This is the front wall of a record player's lid, a shallow wooden tray that is wrapped afterwards in 0.5 mm sheet. Finished, the lid is 350 mm wide and 45.5 mm high.

The two side walls are 9 mm thick and end 6 mm behind your outer face, flush with your ends. The 4 mm top panel also ends 6 mm behind that face, and is flush with your upper edge. All are glued. Pressed caps with an 8.5 mm inside radius sit over the wrapped corners. Each takes one 1.4 x 8 mm screw nail in your face, 18 mm from the finished end and top.

A latch is nailed on with two more, 10 mm either side of the middle and 12 mm above the finished rim. If someone lifts the player by its lid, the latch pulls with 30 N along the wall, toward the rim. We need 50,000 a year.

MDF, 9 mm thick, sawn to a 349 x 44.5 mm blank and routed. The missing 0.5 mm on each edge is the wrapping.

The inner face gets a 3 mm deep rebate, 9 mm wide at each end for the side walls and 4 mm wide along the top for the panel. It locates all three for gluing and leaves 6 mm of wood outside them, less where the edges are rounded. The ends and the top edge are rounded to 8 mm, which with the wrapping fits the caps' 8.5 mm. The rim stays square, to meet the base.

Nails split MDF near an edge, so each has a 1 mm pilot, 8 mm deep. The two for the latch share the 30 N, 15 N each, across the nail. They are drilled through the latch itself once it is hooked up on the shut case. Their place then follows the real lid and base rather than the drawing.

CAD program (FreeCAD, mm):

```python
"""Lid front, drawn upside down: y runs from the lid's finished top, at 0, down to the rim."""

import FreeCAD as App
import Part
from FreeCAD import Vector

CASE_L, LID_H = 350, 45.5
EDGE_R = 8  # on the wood
SKIN = 0.5  # leatherette
WALL, PANEL, REBATE = 9, 4, 3
WOOD_L = CASE_L - 2 * SKIN
ROOM_L = WOOD_L - 2 * WALL
CAP_PIN = 18
PIN_PILOT = 1
PIN_DEEP = 8
LATCH_PIN_X = 10
LATCH_PIN_Y = 12
LATCH_PINS = [(x, LID_H - LATCH_PIN_Y) for x in (-LATCH_PIN_X, LATCH_PIN_X)]


def wall_pins():
    """Where the caps are nailed on."""
    return [(way * (CASE_L / 2 - CAP_PIN), CAP_PIN) for way in (-1, 1)]


def pilots(points):
    return [
        Part.makeCylinder(PIN_PILOT / 2, PIN_DEEP, Vector(x, y, -PIN_DEEP))
        for x, y in points
    ]


def wall(height):
    """Outer face on z = 0. The inner face is rebated for the side walls and the top panel."""
    rebate = Part.makeBox(CASE_L, height, REBATE, Vector(-CASE_L / 2, 0, -WALL)).cut(
        Part.makeBox(ROOM_L, height, REBATE, Vector(-ROOM_L / 2, SKIN + PANEL, -WALL))
    )
    board = Part.makeBox(
        WOOD_L, height - 2 * SKIN, WALL, Vector(-WOOD_L / 2, SKIN, -WALL)
    )
    # all edges but those of the inner face and the rim
    rounded = [
        e
        for e in board.Edges
        if e.CenterOfMass.z > -WALL + 0.01 and e.CenterOfMass.y < height - SKIN - 0.01
    ]
    return board.makeFillet(EDGE_R, rounded).cut(rebate).cut(pilots(wall_pins()))


# drilled through the latch plate when it is set
result = wall(LID_H).cut(pilots(LATCH_PINS))
Part.show(result)
```
